- Job: to lead oxygen under the water of a seal, which holds 0.03 bar against it. The gas then rises round the pipe to a vent.
- Datum: the axis of the upright vent column, at the height of the incoming line.
- Incoming line: level, 140 × 8; it ends 290 from the axis.
- Column: Ø480, wall 5, with a side hole of Ø140.2 at the datum's height. Its top edge is 100 above the datum, and is still open when this pipe goes in.
- An overflow keeps the water's surface 2,400 below the datum. Within 100 of the column's axis, the box's floor lies at least 2,900 below.
- Flow: 243 Nm³/h of damp oxygen at up to about 40 °C.
- One for each plant, 20 plants a year.

The depth of the mouth sets the pressure. 300 of water gives 1,000 × 9.81 × 0.3 = 2.9 kPa, or 0.03 bar, so the pipe ends 2,700 below the line's axis.

I keep the line's size, 140 × 8. Its bore of 124 passes 243 Nm³/h at about 7 m/s, and the joint to the line is a plain butt weld. Stainless 304 stands the wet oxygen. One cold bend turns the pipe down, so no weld lies inside the column, where nobody could reach it later.

The bend has a radius of 210 and the arm is 290 long. The last 80 of the arm are therefore straight. They cross the column's wall square, fit a round hole, and leave 50 outside for the weld to the line.

The short arm also allows assembly: the pipe is lowered through the column's open top 90 off centre, then slid sideways until the arm comes out of its hole.

The part in CadQuery (millimetres):

```python
"""Oxygen dip pipe. The origin is the middle of the arm's open end, 290 from the column's axis; z points up."""

import cadquery as cq

DN125 = (140, 8, 210)
O2_LINE_Z, O2_DIP_ARM = 6000, 290
O2_DIP_DROP = O2_LINE_Z - 3300  # 300 under water
size = DN125

d, wall, radius = size
arm = (
    cq.Workplane("YZ")
    .circle(d / 2)
    .circle(d / 2 - wall)
    .extrude(-(O2_DIP_ARM - radius))
)
bend = (
    cq.Workplane("YZ", origin=(-(O2_DIP_ARM - radius), 0, 0))
    .circle(d / 2)
    .circle(d / 2 - wall)
    .revolve(90, (0, -radius, 0), (-1, -radius, 0))
)
leg = (
    cq.Workplane("XY", origin=(-O2_DIP_ARM, 0, -radius))
    .circle(d / 2)
    .circle(d / 2 - wall)
    .extrude(-(O2_DIP_DROP - radius))
)

result = arm.union(bend).union(leg)
```
